A crate of twelve battery cells, 230 kg in all, stands loose in the cart and must not jump when the cart is craned or bumps over something. I want one bar across its top that a fitter can take off with a spanner.

From the crate's centre: the crate is 507 mm long, and its ends and cell tops are level. Two M8 threaded rods come up at ±268 mm along its length. The bar runs between two rows of live poles with 68 mm clear between them. Near one end, a cable link crosses from row to row, 15 mm above the cell tops.

Allow for the whole crate lifting at 1 g. 40 a year.

If the cells push up evenly, 2.3 kN over the 536 mm between rods gives 0.15 kN m in the middle. A bar of 40 x 10 mm has 0.67 cm³ there, so about 230 N/mm², two thirds of the yield of S355; at 8 mm thick it would be 360, past the yield. It bows up by about 7 mm then, and the poles have 23 mm free above them.

The cable link allows 15 mm, so 10 mm leaves 5 mm under it. That is too little to lift the bar straight off its rods, which stand 26 mm above the cell tops. So the hole at the link's end is a slot, open to the end of the bar. With both nuts off, the fitter tips up the other end by 26 mm. The bar turns on the crate's edge, 45 mm from the link, and so rises only 2 mm under it. Then he draws the bar out lengthwise, by about 85 mm, and lifts it away; the link stays on. A bar 12 mm thick would have less than 1 mm to spare there. While the nuts are on, the round hole at the other end keeps the slot on its rod.

The poles and the link stay live, so he uses an insulated spanner. He first turns off the cart's isolator and pulls out its charging plug, so that no current flows in the link if the bar knocks it loose.

The 40 mm width keeps 14 mm from the poles on each side, which matters when somebody lowers a steel bar between them.

It is laser-cut from S355 plate, 566 mm long, so it reaches 15 mm beyond each rod's centre. The hole and the slot are 9 mm wide, and go easily over M8 rods that lean a little. Corners are rounded at 5 mm, and the bar is painted.

The model, in OpenSCAD:

```openscad
// Battery clamp.

$fn = 96;

TIE_D = 9;  // M8, clear
TIE_Y = 268;
CLAMP_W = 40;
CLAMP_T = 10;
CLAMP_R = 5;
SLOT_L = 30;  // between its centres; it runs out past the bar's end

module slot(l, d) {
    hull()
        for (y = [-l / 2, l / 2])
            translate([0, y]) circle(d = d);
}

linear_extrude(CLAMP_T)
    difference() {
        offset(r = CLAMP_R)
            square([CLAMP_W - 2 * CLAMP_R, 2 * TIE_Y + 30 - 2 * CLAMP_R], center = true);
        // at the cable link's end, so that the bar slides out from under it
        translate([0, -TIE_Y - SLOT_L / 2]) slot(SLOT_L, TIE_D);
        translate([0, TIE_Y]) circle(d = TIE_D);
    }
```
